Two horizontal beams, one above the other, carry the rails of a sack-handling robot. A post halfway along keeps the upper beam from sagging as the robot rolls past.

Measured back from the beams' front face (x = 0):
- Clear height between the beams: 1,588 mm.
- A toothed drive belt runs round the foot of the post, just above the lower beam. The tooth tips of its rear run are at x = -171.7.
- On the front run a belt clamp travels past. Its screw heads reach back to x = -110.8.
- The post must touch neither.
- Load: up to 4.5 kN straight down.
- A foot stands under the lower beam at this place.
- Needed: 120 a year.

The belt leaves a slot 60.9 mm wide, and that governs the section far more than the load does.

A 50 x 100 x 3 mm S235 tube fits with its narrow side across the slot. Centred at x = -143, it clears the clamp's screws by 7.2 mm and the rear run by 3.7 mm. The moving clamp gets the larger gap. The rear gap is small, so the belt has to be kept tight. A 60 mm tube would leave less than a millimetre in all.

The 100 mm side lies along the beam, where there is room. The load gives 4,500 N / 840 mm² = 5 MPa. Without the post the upper beam would sag by about 0.7 mm under the same load.

The tube is sawn square at both ends and welded to the beams. It needs no holes.

The model, in build123d:

```python
"""Middle post, drawn about its own axis, with its foot at z = 0. Measured from the beams' front face, that axis stands at x = -143."""

from collections import namedtuple
from functools import cache
from build123d import *

Tube = namedtuple("Tube", "w h wall r")
FRAME_H = 1900
FRAME_TUBE = Tube(200, 150, 3.5, 8)
FOOT_T = 12
POST_L = FRAME_H - FOOT_T - 2 * FRAME_TUBE.h
MIDDLE_TUBE = Tube(50, 100, 3, 6)
CUT = Mode.SUBTRACT


def tube_section(tube, plane):
    with BuildSketch(plane) as section:
        RectangleRounded(tube.w, tube.h, tube.r)
        RectangleRounded(tube.w - 2 * tube.wall, tube.h - 2 * tube.wall, tube.r - tube.wall, mode=CUT)
    return section.sketch


@cache
def make_middle_post():
    with BuildPart() as post:
        extrude(tube_section(MIDDLE_TUBE, Plane.XY), amount=POST_L)
    return post.part


result = make_middle_post()
```
